Twelve wound teeth close into a servo motor's stator, and each tooth is a stack of 90 equal sheets, 45 mm long. That is 108 million sheets a year. Design the sheet. Radii are from the motor's axis.

The closed ring measures 56.09 mm outside, where an aluminium frame is shrunk on, and 32 mm in the bore. The teeth stand 30° apart, are wound singly before closing, and are then laser welded along the outer joints; no bead may touch the frame. Each tooth carries about 0.28 mWb, reversing at up to 300 Hz. Its coil has 55 turns of 0.56 mm wire over 0.18 mm paper, between radius 17 and 24.6. A plastic insulator on each end of the stack locates by a 1.1 mm peg at radius 25. Each stack must hold together by itself before it is wound.

Ninety sheets in 45 mm make each 0.5 mm thick. M400-50A is a common grade at that gauge, and a progressive die is the only sensible way to make 108 million.

- **Tooth:** 4.4 mm wide, so 0.28 mWb over 4.4 x 45 mm is 1.4 T. A wider tooth would take copper room.
- **Yoke:** neighbouring teeth peak a third of a cycle apart, so each side carries up to 1/√3, or 0.58, of a tooth's flux: 0.162 mWb. At its thinnest, about 2.4 mm at the joint, that is 1.5 T, little more than in the tooth.
- **Shoe:** 6.6 mm wide, which leaves a 1.7 mm slot mouth at the bore. Winding happens before closing, so the mouth can be narrow.
- **Joint:** a round tongue on one edge and a groove on the other line up the teeth. Hollows 0.2 mm deep at the outer corners keep the weld under the diameter.
- **Stacking:** two half-sheared pegs of 1 mm, 0.25 high, grip in the next sheet. They sit in the yoke, on both sides of the tooth. With pegs on all 90 sheets, each stack would also grip the one before it in the die, and the two would never part. So the first sheet of each stack, whose pegs would stand out of it, has two 1 mm through holes instead, which its neighbour's pegs still grip. The die needs a punch for them that comes in at every 90th stroke; in all else this sheet equals the other 89. The model builds it as `end_sheet`, and the sheet with pegs as `result`.
- **Peg hole:** 1.2 mm, at radius 25.

The model, in CadQuery:

```python
"""Stator lamination."""

import math
import cadquery as cq

BORE_D = 56
TEETH = 12
STATOR_D, STATOR_BORE = BORE_D + 0.09, 32  # a shrink fit that stays tight at working heat; the welded ring is gauged within 0.02
SHEET = 0.5
TOOTH_W, SHOE_W, SHOE_LIP, SLOT_IN, SLOT_OUT, SLOT_R = 4.4, 6.6, 16.4, 17, 24.6, 0.3
TONGUE_R, TONGUE_AT = 0.5, 26.7
WELD_GROOVE_R, WELD_GROOVE_DEPTH = 2, 0.2  # keeps the beads under the stator's diameter
TOOTH_HOLE_AT = 25
TOOTH_HOLE_D = 1.2
INTERLOCK_D, INTERLOCK_H, INTERLOCK_GRIP, INTERLOCK_SPOTS = 1, 0.25, 0.01, [(26.2, -3.5), (26.2, 3.5)]


def polar(radius, angle):
    return radius * math.cos(math.radians(angle)), radius * math.sin(math.radians(angle))


def discs(spots, radius, height, z=0):
    return cq.Workplane("XY", origin=(0, 0, z)).pushPoints(spots).circle(radius).extrude(height)


half = 180 / TEETH
ring = cq.Workplane("XY").circle(STATOR_D / 2).circle(STATOR_BORE / 2).extrude(SHEET)
slot = (
    cq.Workplane("XY")
    .polyline([(0, SHOE_W / 2), (SHOE_LIP, SHOE_W / 2), (SLOT_IN, TOOTH_W / 2), (SLOT_OUT, TOOTH_W / 2),
               (SLOT_OUT, SLOT_OUT)])
    .close()
    .extrude(SHEET)
    .edges("|Z").edges("<Y").fillet(SLOT_R)
)
weld_grooves = [polar(STATOR_D / 2 + WELD_GROOVE_R - WELD_GROOVE_DEPTH, a) for a in (-half, half)]

part = (
    cq.Workplane("XY")
    .polyline([(0, 0), polar(STATOR_D, -half), polar(STATOR_D, half)])
    .close()
    .extrude(SHEET)
    .intersect(ring)
    .cut(slot)
    .cut(slot.mirror("XZ"))
    .union(discs([polar(TONGUE_AT, half)], TONGUE_R, SHEET))
    .cut(discs([polar(TONGUE_AT, -half)], TONGUE_R, SHEET))
    .cut(discs(weld_grooves, WELD_GROOVE_R, SHEET))
    .cut(discs([(TOOTH_HOLE_AT, 0)], TOOTH_HOLE_D / 2, SHEET))
)

# Half-sheared interlocks: each peg grips in the next sheet's pit
part = (
    part
    .cut(discs(INTERLOCK_SPOTS, INTERLOCK_D / 2, INTERLOCK_H))
    .union(discs(INTERLOCK_SPOTS, (INTERLOCK_D + INTERLOCK_GRIP) / 2, INTERLOCK_H, z=SHEET))
)

result = part
```
